- Job: the fixed part of a drone's outrunner motor. It carries the stator and both shaft bearings. Heights count from its mounting face.
- Below: a 2.5 mm deck with a 20.4 mm centre hole and four screw holes for M3 on a 32 mm circle. The screws come from below.
- Stator: bore 21.04 mm, underside at 8 mm, 10 mm high, bonded on. Its windings hang down to 6 mm, between 20 and 29 mm radius.
- Three 2.3 mm wires pass down side by side at 23 mm radius.
- Bearings: two of 8 x 16 x 5 mm, as far apart as the height allows. The rotor's hub turns above 19 mm.
- The magnet ring, 67 mm outside and 64.4 mm inside, turns above 6 mm. The bell that carries it has six windows in its top, between 17 and 29 mm radius.
- The propeller pulls the shaft up with 50 N and twists the stator with 1.4 N m, at up to 4,800 rpm.
- The stator must run true to the magnets, which clear it by only 0.3 mm. Air should reach the windings.
- Outdoor use; 24,000 a year.

The stator and both bearings must share one axis, so they all sit on one central tower. I die-cast the base in A380 with stock, which suits 24,000 a year, and turn the fits from both ends.

The tower is 21 mm across where the stator sits, on a shoulder at 8 mm. Bearing seats of 15.985 mm, a light press fit, are cut into each end: from -2 to 3 mm and from 13.5 to 18.5 mm. That puts the bearings' middles 15.5 mm apart and leaves 0.5 mm below the turning hub. The bore between them is 14.4 mm, so each outer ring has a shoulder, and the lower shoulder takes the 50 N pull.

The foot is 66 mm across and 2.5 mm thick, with a 20 mm spigot to centre it. Its rim ends at 5 mm, 1 mm under the magnet ring. Four bosses rise to 6 mm for the M3 threads. Four windows between them save mass, and one passes the wires. The deck closes the others from below, so air comes in through the bell's windows, passes the windings and is thrown out through the 1 mm gap under the magnet ring.

CAD program (FreeCAD, mm):

```python
"""Motor base."""

import math
import FreeCAD as App
import Part
from FreeCAD import Vector

BASE_D = 66
BASE_T = 2.5
BASE_RIM = 5
BASE_BOSS = 6
SPIGOT_D, SPIGOT_H, TOWER_D, TOWER_FOOT, TOWER_H, TOWER_BORE = 20, 2, 21, 24, 18.5, 14.4
STATOR_Z = 8
BEARING_SEAT = 15.985
BEARING_W = 5
SCREW_D = 3
MOTOR_SCREWS = [Vector(16 * math.cos(math.radians(a)), 16 * math.sin(math.radians(a)), 0) for a in range(45, 360, 90)]
Z = Vector(0, 0, 1)


def polar(angle, radius):
    return Vector(radius * math.cos(angle), radius * math.sin(angle), 0)


def corner_centres(points, r):
    """Centres of the fillets in the corners of a convex polygon."""
    centres = []
    for i, p in enumerate(points):
        u = (points[i - 1] - p).normalize()
        v = (points[(i + 1) % len(points)] - p).normalize()
        centres.append(p + (u + v) * (r / math.sin(u.getAngle(v))))
    return centres


def hull(centres, r, z):
    """The taut outline round circles of one radius, given anticlockwise."""
    n = len(centres)
    out = []
    for i in range(n):
        along = centres[(i + 1) % n] - centres[i]
        out.append(math.atan2(along.y, along.x) - math.pi / 2)
    edges = []
    for i in range(n):
        a, b = centres[i] + Z * z, centres[(i + 1) % n] + Z * z
        turn = (out[(i + 1) % n] - out[i]) % (2 * math.pi)
        start, end = a + polar(out[i], r), b + polar(out[i], r)
        edges.append(Part.LineSegment(start, end).toShape())
        edges.append(Part.Arc(end, b + polar(out[i] + turn / 2, r), b + polar(out[i] + turn, r)).toShape())
    return Part.Wire(edges)


def pad(centres, r, z, height, draft):
    """Extrudes a hull from height z; it narrows by the draft."""
    inset = abs(height) * math.tan(math.radians(draft))
    return Part.makeLoft([hull(centres, r, z), hull(centres, r - inset, z + height)], True, True)


def spun(profile):
    """Revolves points (r, z) about the Z axis."""
    points = [Vector(r, 0, z) for r, z in profile]
    return Part.Face(Part.makePolygon(points + points[:1])).revolve(Vector(0, 0, 0), Z, 360)


def socket(d, mouth, floor):
    """A bore with a lead-in at its mouth."""
    lead = math.copysign(0.5, floor - mouth)
    return spun([(0, mouth), (d / 2 + 0.5, mouth), (d / 2, mouth + lead), (d / 2, floor), (0, floor)])


def motor_base_casting():
    r = BASE_D / 2
    body = spun([(TOWER_BORE / 2, -SPIGOT_H), (SPIGOT_D / 2, -SPIGOT_H), (SPIGOT_D / 2, 0), (r, 0),
                 (r, BASE_RIM), (r - 1.6, BASE_RIM), (r - 1.8, BASE_T), (TOWER_FOOT / 2 + 0.2, BASE_T), (TOWER_FOOT / 2, STATOR_Z),
                 (TOWER_D / 2, STATOR_Z), (TOWER_D / 2, TOWER_H), (TOWER_BORE / 2, TOWER_H)])
    bosses = [pad([p, p * 0.75], 3.4, 1, BASE_BOSS - 1, 3) for p in MOTOR_SCREWS]
    body = body.multiFuse(bosses).removeSplitter()

    half = [(18, 7), (26, 14), (29.5, 5)]
    outline = [Vector(x, -y, 0) for x, y in half] + [Vector(x, y, 0) for x, y in reversed(half)]
    window = pad(corner_centres(outline, 2), 2, BASE_T + 0.5, -5, 3)
    for a in range(0, 360, 90):
        body = body.cut(window.rotated(Vector(0, 0, 0), Z, a))
    return body


part = motor_base_casting()
part = part.cut(socket(BEARING_SEAT, -SPIGOT_H, BEARING_W - SPIGOT_H))
part = part.cut(socket(BEARING_SEAT, TOWER_H, TOWER_H - BEARING_W))

# The tapped holes run right through the bosses
for p in MOTOR_SCREWS:
    part = part.cut(Part.makeCylinder(SCREW_D / 2, BASE_BOSS + 1 + 0.3, p - Z * 0.3))

result = part.removeSplitter()
Part.show(result)
```
